Please design an idler for a micro servo's gear train: it takes a 3:1 reduction from one gear and drives the output wheel. It turns freely on a fixed 1.2 mm steel pin, at about 300 rpm, greased.

Z = 0 is the face on which it stands, in mm: the end of another gear's pinion, 2.2 across, which turns on the same pin. Both mates lie on one axis, 6.02 from the pin, and have 20 degree involute teeth, with a profile shift of +0.45 module on the driver and -0.15 on the output wheel:

- The driver has 12 teeth, module 0.25, tip diameter 3.62, from Z -0.25 to 2.05. Below it, its own 9.98 wheel ends at Z -0.25.
- The output wheel has 26 teeth, module 0.35, tip diameter 9.62, from Z 2.15 to 6.05, and must turn 3.25 times slower. It is slid into mesh from above.

A fixed boss limits the height at Z 6.2. At stall the gear carries 58 mN m. Expect humid storage, and 500,000 pieces a year.

The ratios give a 36-tooth wheel under an 8-tooth pinion, moulded as one piece.

The wheel must stay below the output wheel at Z 2.15. A face of 1.8 mm leaves 0.35 mm. Its tooth force is 58 / 4.5 = 13 N, and the root stress about 13 / (1.8 × 0.25 × 0.44) = 66 MPa. Acetal bears about 65, so I use PA6-GF30, which keeps about 100 when damp.

The pinion runs up to Z 6.05 and so covers the output wheel's face but for a 0.3 mm chamfer, with 0.15 mm of end play under the boss. Its tooth tops are chamfered because the output wheel comes in from above. The 1.23 mm bore leaves 0.5 mm under the tooth roots.

A ring 0.6 mm deep in the wheel's top evens out the wall, so that the wheel shrinks round. The pin gate sits in a well 0.25 mm deep on the underside, where its scar can't touch the wheel below.

The part in FreeCAD (millimetres):

```python
"""Third gear."""

import FreeCAD as App
import Part
from FreeCAD import Vector
import math

TOP_SEAM = 16


class Stage:
    def __init__(self, module, pinion, wheel, centres, shift, pinion_d, wheel_d):
        self.module = module
        self.pinion = pinion
        self.wheel = wheel
        self.centres = centres
        self.shift = shift
        self.pinion_d = pinion_d
        self.wheel_d = wheel_d


STAGES = [
    Stage(0.2, 8, 48, 5.6, 0.65, 2.19, 9.8),
    Stage(0.2, 11, 49, 6, 0.6, 2.8, 9.98),
    Stage(0.25, 12, 36, 6, 0.45, 3.62, 9.28),
    Stage(0.35, 8, 26, 6, 0.3, 3.71, 9.62),
]
PRESSURE_ANGLE = 20
THINNING, TIP_CLEARANCE = 0.03, 0.2  # in modules
PIN_PLAY = 0.03
END_PLAY = 0.15  # of this gear and the one below it on the pin, together
PASSING = 0.2
LEAD_IN = 0.3
ROOT_R = 0.25
SPIGOT_H = 0.6
DECK = TOP_SEAM + SPIGOT_H
PIN_D = 1.2
WHEEL_1_B, WHEEL_2_B, WHEEL_3_B, WHEEL_4_B, WHEEL_GAP = 0.8, 1.1, 1.8, 3.9, 0.25
GEAR_1_Z = DECK + PASSING
GEAR_2_Z = GEAR_1_Z + WHEEL_1_B + WHEEL_GAP
GEAR_3_Z = GEAR_2_Z + WHEEL_2_B + WHEEL_GAP
GEAR_2_TOP = GEAR_3_Z + WHEEL_3_B + WHEEL_GAP
STOP_Z = GEAR_2_TOP + WHEEL_4_B + WHEEL_GAP
GEAR_3_H = STOP_Z - GEAR_3_Z - END_PLAY
WEB_DS, WEB_DEPTH = (4.4, 7), 0.6
GATE_R = 2.3
WELL_D = 1.3
WELL_DEPTH = 0.25


def edges_at(part, z):
    return [e for e in part.Edges if abs(e.BoundBox.ZMin - z) < 1e-3 and abs(e.BoundBox.ZMax - z) < 1e-3]


def polar(r, degrees):
    return Vector(r * math.cos(math.radians(degrees)), r * math.sin(math.radians(degrees)), 0)


def involute(angle):
    return math.tan(angle) - angle


def half_tooth(teeth, shift, r):
    """Half the angle in degrees that an involute tooth takes at radius r, in modules."""
    alpha = math.radians(PRESSURE_ANGLE)
    at_r = math.acos(min(teeth / 2 * math.cos(alpha) / r, 1))
    return math.degrees((math.pi / 2 + 2 * shift * math.tan(alpha) - THINNING) / teeth + involute(alpha) - involute(at_r))


def wheel_shift(stage):
    """The shift with which the wheel meshes with its pinion at the stage's centres."""
    alpha, teeth = math.radians(PRESSURE_ANGLE), stage.pinion + stage.wheel
    working = math.acos(stage.module * teeth / 2 * math.cos(alpha) / stage.centres)
    return teeth * (involute(working) - involute(alpha)) / (2 * math.tan(alpha)) - stage.shift


def spline(points):
    curve = Part.BSplineCurve()
    curve.interpolate(points)
    return curve.toShape()


def toothed(stage, pinion):
    """The outline of a stage's pinion or wheel, with fully rounded roots and a tooth on +X."""
    teeth, shift = (stage.pinion, stage.shift) if pinion else (stage.wheel, wheel_shift(stage))
    tips = (stage.pinion_d / 2 / stage.module, stage.wheel_d / 2 / stage.module)
    tip, mates_tip = tips if pinion else tips[::-1]
    root = stage.centres / stage.module - mates_tip - TIP_CLEARANCE
    pitch = 360 / teeth
    foot = root + 0.9 * root * math.radians(pitch / 2 - half_tooth(teeth, shift, root + 0.5))
    flank = [foot + (tip - foot) * k / 6 for k in range(7)]
    point = lambda r, a: polar(r * stage.module, a)
    edges = []
    for k in range(teeth):
        rising = [point(r, k * pitch - half_tooth(teeth, shift, r)) for r in flank]
        falling = [point(r, k * pitch + half_tooth(teeth, shift, r)) for r in flank]
        next_foot = point(flank[0], (k + 1) * pitch - half_tooth(teeth, shift, flank[0]))
        edges += [
            spline(rising),
            Part.Arc(rising[-1], point(tip, k * pitch), falling[-1]).toShape(),
            spline(falling),
            Part.Arc(falling[0], point(root, (k + 0.5) * pitch), next_foot).toShape(),
        ]
    return Part.Face(Part.Wire(edges))


def pinion_of(stage, height):
    """A stage's pinion. Its wheel slides into mesh from above, so the teeth are chamfered there."""
    r = stage.pinion_d / 2
    pinion = toothed(stage, pinion=True).extrude(Vector(0, 0, height))
    corners = [
        Vector(r - LEAD_IN, 0, height),
        Vector(r + LEAD_IN, 0, height - 2 * LEAD_IN),
        Vector(r + LEAD_IN, 0, height),
    ]
    profile = Part.Face(Part.makePolygon(corners + corners[:1]))
    return pinion.cut(profile.revolve(Vector(0, 0, 0), Vector(0, 0, 1), 360))


def compound_gear(driven, driving, wheel_b, height, bore):
    """The wheel of one stage under the pinion of the next."""
    gear = toothed(driven, pinion=False).extrude(Vector(0, 0, wheel_b))
    gear = gear.fuse(pinion_of(driving, height)).removeSplitter()
    gear = gear.cut(Part.makeCylinder(bore / 2, height))
    gear = gear.cut(Part.makeCone(bore / 2 + LEAD_IN, bore / 2, LEAD_IN))
    # The gate's scar is sunk in a well, clear of the wheel below
    return gear.cut(Part.makeCone(WELL_D / 2, WELL_D / 2 - WELL_DEPTH, WELL_DEPTH, Vector(GATE_R, 0, 0)))


gear = compound_gear(STAGES[2], STAGES[3], WHEEL_3_B, GEAR_3_H, PIN_D + PIN_PLAY)

# The web is cored to an even wall
web_z = WHEEL_3_B - WEB_DEPTH
core = Part.makeCylinder(WEB_DS[1] / 2, WEB_DEPTH, Vector(0, 0, web_z))
core = core.cut(Part.makeCylinder(WEB_DS[0] / 2, WEB_DEPTH, Vector(0, 0, web_z)))
core = core.makeFillet(ROOT_R, edges_at(core, web_z))

result = gear.cut(core)
Part.show(result)
```
